- Closes a side of a circuit breaker's steel housing and takes a lifting hook. Two per breaker, 4,000 a year; indoor use.
- Positions are (x, z): forward from the pole axes, up from the underside.
- The housing's inside runs (-80, 4), (-80, 62), (97, 62), (150, 221), (150, 434), then forward to a cover at x = 310. The floor's front lip, from x = 306, is 19 high.
- Hook at (175, 403); the breaker weighs at most 125 kg.
- A 35 mm sleeve turns at (170, 123).
- Put in from outside: pins with 15 mm heads at (80, 33) and (0, 41), and a 12 mm shaft at (250, 202).
- Access to a crank at (240, 263); on one side a 36 mm plug closes it.
- Bosses with 11.8 mm spigots at (-44, 51) and (26, 51).
- On one side, M5 screws for a circuit tray at (275, 404), (205, 316) and (275, 227).

Both sides need nearly the same openings, so one flat blank carries them all and serves left and right. It is laser-cut from 4 mm S235, welded inside the housing and powder coated with it.

The lifting hole is 34 mm wide and leaves 14 mm of plate above it. If one hole took the whole 125 kg, the plate there would shear at 1,230 N / (2 x 14 x 4 mm²) = 11 MPa, even without help from the roof.

The other holes follow what passes through them. The 44 mm hole leaves 4.5 mm round the turning sleeve. Holes of 16 and 19 mm pass the 15 mm pin heads, so the pins can go in after the box is welded. The 12 mm shaft gets a 15 mm hole, as its tip is already in a bush 44 mm further in while it passes this plate, and a welded plate can lie 1 mm off. That leaves 1.5 mm all round, less about 0.1 mm of powder; a 12.5 mm hole would leave 0.25 mm, less the same powder, and could stop the shaft.

A notch in the lower front corner clears the floor's lip, and the front edge stops 1.5 mm short of the cover. Nine 5 mm holes are cut as well. Edges are broken by 0.3 mm for the hands.

The part in FreeCAD (millimetres):

```python
"""Side plate, drawn flat: y is the height above the breaker's underside, z the sheet's thickness."""

import math
import FreeCAD as App
import Part
from FreeCAD import Vector

EDGE_BREAK = 0.3  # on the cut edges that a hand meets
SHEET, BEND_R = 4, 4
REAR_X, BACK_X, FRONT_X = -84, 146, 310
SHELF_Z, ROOF_Z = 66, 438
SLOPE_FOOT, SLOPE_TOP = Vector(94, SHELF_Z, 0), Vector(BACK_X, 222, 0)
LIP_Z = 19
LIFT_HOLE, ACCESS_D = Vector(175, 403, 0), 36
SPARE_HOLES = [(225, 365), (278, 351), (193, 351), (190, 227), (195, 185), (275, 210), (275, 160), (275, 110), (225, 63)]
CARRIER_SCREWS = [Vector(275, 404, 0), Vector(205, 316, 0), Vector(275, 227, 0)]
BOSSES = [Vector(-44, 51, 0), Vector(26, 51, 0)]
MAIN = Vector(170, 123, 0)
ROCKER = Vector(80, 33, 0)
CHARGE = Vector(240, 263, 0)
RELEASE = Vector(250, 202, 0)
CLEAR = {3: 3.4, 4: 4.5, 5: 5.5, 6: 6.6, 8: 9, 10: 11, 12: 13.5}


def round_corners(plate, corners, radius):
    """Fillet the upright edges that stand on the given corners."""
    edges = [e for e in plate.Edges
             if any(math.hypot(e.CenterOfMass.x - x, e.CenterOfMass.y - y) < 0.01 for x, y in corners)]
    return plate.makeFillet(radius, edges)


def deburred(blank, thickness):
    """A panel with its cut edges broken on both faces."""
    edges = [e for e in blank.Edges if abs(e.CenterOfMass.z - thickness / 2) > thickness / 4]
    return blank.makeChamfer(EDGE_BREAK, edges)


def side_plate_blank():
    # the room inside the frame, one sheet thickness in from its side view
    rear, back, front = REAR_X + SHEET, BACK_X + SHEET, FRONT_X - 1.5
    floor, shelf, roof = SHEET, SHELF_Z - SHEET, ROOF_Z - SHEET
    lip_x, lip_y = FRONT_X - SHEET - BEND_R, LIP_Z + 2

    slope = (SLOPE_TOP.y - SLOPE_FOOT.y) / (SLOPE_TOP.x - SLOPE_FOOT.x)
    drop = SHEET * math.hypot(1, slope)
    foot = (SLOPE_FOOT.x + (shelf - SLOPE_FOOT.y + drop) / slope, shelf)
    top = (back, SLOPE_FOOT.y + slope * (back - SLOPE_FOOT.x) - drop)

    points = [(rear, floor), (lip_x, floor), (lip_x, lip_y), (front, lip_y), (front, roof),
              (back, roof), top, foot, (rear, shelf)]
    outline = Part.makePolygon([Vector(x, y, 0) for x, y in points + points[:1]])
    plate = Part.Face(outline).extrude(Vector(0, 0, SHEET))
    plate = round_corners(plate, [(rear, floor), (rear, shelf), (back, roof)], BEND_R)
    plate = round_corners(plate, [foot, top], BEND_R + SHEET)

    holes = []
    for diameter, places in ((34, [LIFT_HOLE]), (ACCESS_D, [CHARGE]), (44, [MAIN]), (19, [(0, 41)]), (16, [ROCKER]), (15, [RELEASE]),
                             (5, SPARE_HOLES), (CLEAR[5], CARRIER_SCREWS), (12, BOSSES)):
        for place in places:
            holes.append(Part.makeCylinder(diameter / 2, SHEET, Vector(*place)))
    return plate.cut(holes)


def make_side_plate():
    return deburred(side_plate_blank(), SHEET)


result = make_side_plate()
Part.show(result)
```
